This is the fixed inner length of a drone's rotor arm, between the body and a folding hinge. Distances run outward from its inner end.

- Both seats are octagonal, 38 mm across flats with 6 mm corners. The body holds the arm from 0 to 73.5 mm, the hinge from 159 mm to its stop at 214 mm.
- M4 screws come from the body at 18 mm (top) and 6 mm (underside), and from the hinge at 171 and 201 mm (top and both sides). Their tips reach to about 13 mm from the axis.
- The rotor lifts with up to 118 N, 594 mm from the inner end.
- A braided lead about 10 mm thick runs through the arm and must not jam.
- Spray, fertiliser and rinsing.
- Quantity: 8,000 a year.

The section is the same from end to end, so an extrusion gives it directly; the arm is then sawn to 214 mm, tapped and anodised. 6063-T6 extrudes well into thin walls, and the anodising protects it from fertiliser.

The largest moment outside the seats is at the body's mouth: 118 N x 0.52 m = 61 N m. The 1.2 mm wall alone has a section modulus of about 1,380 mm³, which gives 44 MPa.

A 1.2 mm wall is too thin to hold an M4 thread. Behind each of the four upright and level flats the metal is therefore thickened to 6 mm, which gives the screws 6 mm of thread without nuts or inserts. These ribs also stiffen the arm. Their flanks slope, so the lead can't wedge beside them, and 26 mm stays free between opposite ribs.

The model, in CadQuery:

```python
"""Inner arm."""

from math import sqrt
import cadquery as cq

SOCKET_R = 108
ROOT_SCREW_R = 126
KEEL_SCREW_R = 114
ARM_AF, ARM_CORNER = 38, 6
ARM_WALL, ARM_RIB = 1.2, (5, 6)  # a rib behind each of the four tapped flats
HINGE_R = 332
HINGE_STOP = -10
HINGE_SCREWS = (-53, -23)
X, Y, Z = cq.Vector(1, 0, 0), cq.Vector(0, 1, 0), cq.Vector(0, 0, 1)


def octagon(flats):
    a = flats / 2
    b = flats / sqrt(2) - a
    return [(a, -b), (a, b), (b, a), (-b, a), (-a, b), (-a, -b), (-b, -a), (b, -a)]


ROOT_SCREWS = [(ROOT_SCREW_R, Z), (KEEL_SCREW_R, -Z)]
INNER_ARM_L = HINGE_R + HINGE_STOP - SOCKET_R
INNER_ARM_TAPS = ([(r - SOCKET_R, way) for r, way in ROOT_SCREWS]
                  + [(HINGE_R + x - SOCKET_R, way) for way in (Z, Y, -Y) for x in HINGE_SCREWS])


def arm_hollow():
    """The ribs' flanks slope, so that the arm lead can't wedge beside them"""
    foot, crest = octagon(ARM_AF - 2 * ARM_WALL), ARM_AF / 2 - ARM_RIB[1]
    rib = [foot[0], (crest, -ARM_RIB[0] / 2), (crest, ARM_RIB[0] / 2), foot[1]]
    quarters = [(1, 0), (0, 1), (-1, 0), (0, -1)]
    points = [(c * y - s * z, s * y + c * z) for c, s in quarters for y, z in rib]
    return cq.Workplane("YZ").polyline(points).close().extrude(INNER_ARM_L).edges("|X").fillet(2.5)


arm = (
    cq.Workplane("YZ")
    .polyline(octagon(ARM_AF)).close()
    .extrude(INNER_ARM_L)
    .edges("|X").fillet(ARM_CORNER)
    .cut(arm_hollow())
)
for x, way in INNER_ARM_TAPS:
    arm = arm.cut(cq.Workplane(cq.Plane((x, 0, 0), X, way)).circle(4 / 2).extrude(ARM_AF))

result = arm
```
